A robot's chest turns on a drive module whose own bearing needs help against tilting. This fixed part holds a second bearing above it. Heights run from the top of the plate that carries the module.

1. The module is 55 mm across up to z = 33 and stands on the same plate; the part must be concentric with it.
2. The plate is 8 mm thick, with four 5.5 mm holes on a 64 mm circle, reached from below.
3. Bearing: 6908, 40 x 62 x 12 mm, from z = 67.5 to 79.5. It must settle at its own height, so that it doesn't strain against the module's bearing.
4. A 66 mm flange turns above z = 80.5.
5. Moving cables leave a space 82 mm across.
6. Load: 800 N sideways at the bearing, from any direction.

Indoor use. Quantity: 100 a year.

A tube with a seat at each end, turned from 6061 bar, keeps both seats on one axis. The lower 6 mm is bored to 55.03 mm and centres on the module; above it the bore opens to 57 mm, so the tube slides on easily.

The bearing seat is 62.03 mm across and 13 deep for a 12 mm bearing. That leaves 1 mm below it, and retaining compound fixes it where it settles. The tube ends level with the bearing, 1 mm under the turning flange.

At the foot the load gives 800 x 0.0735 = 59 N m. A tube of 72 by 57 mm sees under 3 MPa from that, so strength doesn't set the wall: the screws do. Four M5 threads, 14 mm deep, go up into it from the plate. Beside them only 1 mm of metal is left inside and 1.5 mm outside. That is the tight spot, and the reason for tapping in a jig.

The part in FreeCAD (millimetres):

```python
"""Waist housing. Centres on the module's flange. The ball bearing finds its own height in the top, where retaining compound holds it, and shares the chest's tilting moment with the module's own bearing.
Heights here are the robot's: the top of the plate, the brief's z = 0, lies at z = 676.5."""

import math
import FreeCAD as App
import Part
from FreeCAD import Vector

PITCH = {2: 0.4, 2.5: 0.45, 3: 0.5, 4: 0.7, 5: 0.8, 6: 1, 8: 0.5}  # M8 is a fine thread here
SLIP = 0.03
PLATE_T = 3
FLANGE_T = 5

LARGE = dict(od=55, ring_w=9, cup=17.5, spline_w=6)
LARGE["mount_z"] = LARGE["ring_w"] + LARGE["cup"] + LARGE["spline_w"] + PLATE_T + FLANGE_T
WAIST_FACE, WAIST_D, WAIST_PCD, WAIST_BEARING, WAIST_FLANGE = 717, 72, 64, (40, 62, 12), (66, 10)  # the module's output, the housing round it, a 6908 and the shaft's flange
WAIST_OUT = 767


def ring_of(pcd, count=4, start=45):
    return [(pcd / 2 * math.cos(a), pcd / 2 * math.sin(a)) for a in (math.radians(start + 360 * k / count) for k in range(count))]


def turned(profile):
    """A turned part from its half section (radius, z); a third number is the corner's chamfer."""
    points = [Vector(r, 0, z) for r, z in chamfered(profile)]
    face = Part.Face(Part.makePolygon(points + points[:1]))
    return face.revolve(Vector(0, 0, 0), Vector(0, 0, 1), 360)


def chamfered(profile):
    points = []
    for before, (r, z, *size), after in zip(profile[-1:] + profile[:-1], profile, profile[1:] + profile[:1]):
        for other in (before, after) if size else ():
            length = math.dist((r, z), other[:2])
            points.append((r + (other[0] - r) * size[0] / length, z + (other[1] - z) * size[0] / length))
        points += [] if size else [(r, z)]
    return points


def blind_taps(spots, z, d, depth):
    """The metal that the holes take away. Threads are plain, at their major diameter."""
    tools = []
    for x, y in spots:
        tools.append(Part.makeCylinder(d / 2, depth, Vector(x, y, z)))
        tools.append(Part.makeCylinder((d - PITCH[d]) / 2, 3 * PITCH[d], Vector(x, y, z + depth)))
    return tools


BEARING_Z, WAIST_SEAT = WAIST_OUT - WAIST_FLANGE[1] - 1 - WAIST_BEARING[2], WAIST_FACE - LARGE["mount_z"]
WAIST_HOUSING_PROFILE = [((LARGE["od"] + SLIP) / 2, WAIST_SEAT, 0.5), (WAIST_D / 2, WAIST_SEAT, 0.5), (WAIST_D / 2, BEARING_Z + WAIST_BEARING[2], 0.5), ((WAIST_BEARING[1] + SLIP) / 2, BEARING_Z + WAIST_BEARING[2], 0.5),
                         ((WAIST_BEARING[1] + SLIP) / 2, BEARING_Z - 1), (LARGE["od"] / 2 + 1, BEARING_Z - 1), (LARGE["od"] / 2 + 1, WAIST_SEAT + 8), ((LARGE["od"] + SLIP) / 2, WAIST_SEAT + 6)]
WAIST_HOUSING_HOLES = blind_taps(ring_of(WAIST_PCD, start=0), WAIST_SEAT, 5, 14)

housing = turned(WAIST_HOUSING_PROFILE)
for hole in WAIST_HOUSING_HOLES:
    housing = housing.cut(hole)

result = housing
Part.show(result)
```
